Wearers pull a glove over their prosthetic hand, and the glove creeps into the gap at the back of each finger's middle joint. This part must keep it out while the joint bends through about 120 degrees. Datum: the joint's pivot, y to the finger's back, z to the tip.
- It rides on the outer segment, whose core has a flat back at y = 2 beyond z = 11.5 and a 1.5 mm hole at z = 13. Nearer the joint the metal's back lies at y = 3.8.
- The fixed part of the joint is rounded to a radius of 8.4 mm. Two pairs of stops leave a way 3.4 mm wide down the middle.
- A shell covers the core from z = 11.5, its back at about y = 4.5. A slot 3.4 mm wide in its back, open toward the joint, leaves the core bare as far as z = 14.4.
- Load: the drag of a glove, a few newtons.
- 1,000 a year.

The glove needs a ramp, not a seal: a tongue that hangs over the gap and moves with the outer segment. The load is slight and the piece tiny, so it is printed in PA12.

The tongue is 3 mm wide and passes between the stops with 0.2 mm at each side. It starts flush with the shell at y = 4.5 and rises to 6.1 toward the joint, where its tip, a corner at 6.5 before rounding, is rounded by 0.6 mm so that it doesn't catch the fabric. Its underside stays about 0.3 mm outside the fixed part's 8.4 mm radius, so they don't rub at any angle.

Beyond the joint it rests on the metal at y = 3.8, which backs it when the glove presses down. Its foot drops to the core at y = 2. A peg 1.2 mm thick and 2 mm long enters the 1.5 mm hole, which places the part and leaves a gap for adhesive.

The part in build123d (millimetres):

```python
"""Deflector. Keeps a glove out of the middle joint."""

import math
from build123d import *

CHEEK_R = 3.8
COLLAR_Z = 11.5
CORE_H = 4
DEFLECTOR_W = 3
DEFLECTOR_END = 14.2
PEG_Z = 13
PEG_D = 1.2


def rounded(corners, closed=True):
    """Lines and arcs through corners (point, radius)."""
    spans = []
    for k, (p, r) in enumerate(corners):
        if not r:
            spans.append((p, None, p))
            continue
        a, b = (corners[k - 1][0] - p).normalized(), (corners[(k + 1) % len(corners)][0] - p).normalized()
        half = math.radians(a.get_angle(b)) / 2
        spans.append((p + a * (r / math.tan(half)), p + (a + b).normalized() * (r / math.sin(half) - r), p + b * (r / math.tan(half))))
    edges = []
    for k, (start, middle, end) in enumerate(spans):
        if middle is not None:
            edges.append(Edge.make_three_point_arc(start, middle, end))
        following = spans[(k + 1) % len(spans)][0]
        if (closed or k + 1 < len(spans)) and (following - end).length > 1e-5:
            edges.append(Edge.make_line(end, following))
    return Wire(edges)


def outline(corners):
    """A face with the corners (a, b) or (a, b, radius)."""
    turn = sum(p[0] * q[1] - q[0] * p[1] for p, q in zip(corners, corners[1:] + corners[:1]))
    return Face(rounded([(Vector(*c[:2]), c[2] if len(c) > 2 else 0) for c in corners[::1 if turn > 0 else -1]]))


def along_x(face, x0, x1, mode=Mode.ADD):
    """Extrudes a face drawn in (y, z)."""
    extrude(Plane.YZ.offset(x0) * face, x1 - x0, dir=(1, 0, 0), mode=mode)


def along_y(face, y0, y1, mode=Mode.ADD):
    """Extrudes a face drawn in (x, z)."""
    extrude(Plane.XZ.offset(-y0) * face, y1 - y0, dir=(0, 1, 0), mode=mode)


def disc(a, b, d):
    return Face(Wire.make_circle(d / 2, Plane((a, b, 0))))


with BuildPart() as deflector:
    along_x(outline([(CORE_H / 2, DEFLECTOR_END), (4.5, DEFLECTOR_END), (6.5, 6, 0.6), (CHEEK_R, 8), (CHEEK_R, COLLAR_Z + 0.1), (CORE_H / 2, COLLAR_Z + 0.1)]), -DEFLECTOR_W / 2, DEFLECTOR_W / 2)
    along_y(disc(0, PEG_Z, PEG_D), 0, CORE_H / 2)

result = deflector.part
```
